Design the lowest rung of a hewn-looking wooden ladder, one of two that also tie its sides together. From the ladder's centre line, the left rail fills x = -249 to -172 mm and the right rail x = 220 to 285 at this height. Each has a through mortise 24 mm thick and 45 high, with 6 mm corners and a 3 mm lead-in on the inner face. Outside each rail a wedge 23.5 mm high, with 3 mm edges, is driven from the front. Its straight face lies on the rail and its other face slopes 7 degrees, standing 21 mm from the rail at the tenon's front face. It may pull with 1,500 N. One person, 1,000 N, stands anywhere between the rails. Indoor air swells and shrinks the wood by season; 12 are needed a year.

Standing at mid-span puts 1,000 × 0.392 / 4 = 98 Nm into the rung. An oak body 38 mm thick and about as high at the waist takes that at under 19 MPa, against 30 for graded oak. It flares to shoulders that stop on the rails and resist racking: 75 mm high on the right, and pared at the corners to 58 mm on the left.

The tenons are 23.8 × 44.8 mm, so they knock in without rocking and cannot roll underfoot. The wedge holes are 24 mm square at the front and begin 3 mm inside the rail, so the wedge can keep tightening as the rail shrinks. Their outer wall has the wedge's 7 degree slope.

The tenons stand 55 and 60 mm proud. Even at the pointed left end about 23 mm of wood remains beyond the hole: 1,500 N over two planes of 23 × 23.8 mm is 1.4 MPa in shear. I rout it from front and back, with the holes in the same set-up as the tenons.

CAD program (CadQuery, mm):

```python
"""Rung a."""

import math
import cadquery as cq

DEPTH = 70
SHORT = (-249, -172)
LONG = (220, 285)
STOUT = (24, 45)  # the mortise in each rail: thick, high
TENON_R = 6  # tenon edges suit the routed mortise's corners
ROOT_R = 3  # fillet at a tenon's root, and the mortise's lead-in that clears it
PLAY = 0.2  # a tenon is this much under its mortise, and is knocked home
EYE = 24  # side of a wedge's square hole, at the front
EYE_R = 3  # corners of the holes, edges of the wedges, and the lead-in of their tails
DRAW = 3  # a hole starts this far inside the rail, so the wedge can tighten
WEDGE_L, WEDGE_SLOPE = 80, 7  # head and tail stand clear of the rail, for the mallet
THICK = 38  # of the body, which is round at its waist
LAND = 2  # flat left between the rounds
BODY = {SHORT[1]: (-34, 39), -150: (-30, 37), -112: (-22, 25), -40: (-21, 18), 80: (-20, 19), 165: (-26, 22), LONG[0]: (-42, 33)}
PROUD = (55, 60)  # tenons beyond the left and right rail
NECK, PARE = 58, 20  # height left of the left shoulder, and reach of the 45 degree cuts, past the body's edge
TRIM = 2  # a tenon is this much longer until its end is shaped
TIP_R = 6  # rounds the corners of a tenon's end
BLUNT = [(-8, -26), (0, -13), (0, 13), (-8, 26)]  # a tenon's end, from its tip
POINTED = [(-36, -25), (-13, -15), (2, 2), (-10, 17), (-36, 25)]  # the left end of a


def beyond(points, radius, way):
    """All that lies past a line of points, in the direction way."""
    (x0, z0), (x1, z1) = points[0], points[-1]
    return (
        cq.Workplane("XZ")
        .polyline([*points, (x1 + way, z1), (x0 + way, z0)])
        .close()
        .extrude(THICK, both=True)
        .edges("|Y")
        .filter(lambda edge: abs(edge.Center().z) < z1 - 1)
        .fillet(radius)
    )


def wedge_width(y):
    """From the rail's face to the sloped wall, at y from the tenon's middle."""
    return EYE - DRAW - (y + (STOUT[0] - PLAY) / 2) * math.tan(math.radians(WEDGE_SLOPE))


# The body, from shoulder to shoulder
under, top = ([(x, row[side]) for x, row in BODY.items()] for side in (0, 1))
part = (
    cq.Workplane("XZ")
    .spline(under)
    .lineTo(*top[-1])
    .moveTo(*under[0])
    .lineTo(*top[0])
    .spline(top[1:], includeCurrent=True)
    .wire()
    .extrude(THICK / 2, both=True)
    .edges("%BSPLINE")
    .fillet((THICK - LAND) / 2)
)

# Tenons, with a fillet at each root, and their shaped ends
width, height = (size - PLAY for size in STOUT)
for x, way, length, tip in [
    (LONG[0], 1, LONG[1] - LONG[0] + PROUD[1], BLUNT),
    (SHORT[1], -1, SHORT[1] - SHORT[0] + PROUD[0], POINTED),
]:
    tenon = (
        cq.Workplane("YZ", origin=(x, 0, 0))
        .rect(width, height)
        .extrude(way * (length + TRIM))
        .edges("|X")
        .fillet(TENON_R - PLAY / 2)
    )
    root = cq.selectors.BoxSelector(
        (x - 1, -width / 2 - 1, -height / 2 - 1),
        (x + 1, width / 2 + 1, height / 2 + 1),
        boundingbox=True,
    )
    part = part.union(tenon).edges(root).fillet(ROOT_R)
    end = [(x + way * (length + along), up) for along, up in tip]
    part = part.cut(beyond(end, TIP_R, way * 2 * DEPTH))

# The corners that are cut off the left shoulder
x = SHORT[1]
corner = (
    cq.Workplane("XZ")
    .polyline([(x - 1, NECK / 2 - 1), (x - 1, NECK / 2 + PARE), (x + PARE, NECK / 2 + PARE)])
    .close()
    .extrude(THICK, both=True)
)
part = part.cut(corner).cut(corner.mirror("XY"))

# Holes for the wedges: straight at the rail's side, sloped opposite
head, tail = -WEDGE_L / 2, WEDGE_L / 2
hole = (
    cq.Workplane("XY")
    .polyline([(wedge_width(head), head), (wedge_width(tail), tail), (-DRAW, tail), (-DRAW, head)])
    .close()
    .extrude(EYE / 2, both=True)
    .edges("not (|X or |Z)")
    .fillet(EYE_R)
)
part = part.cut(hole.translate((LONG[1], 0, 0)))
part = part.cut(hole.rotate((0, 0, 0), (0, 1, 0), 180).translate((SHORT[0], 0, 0)))

result = part
```
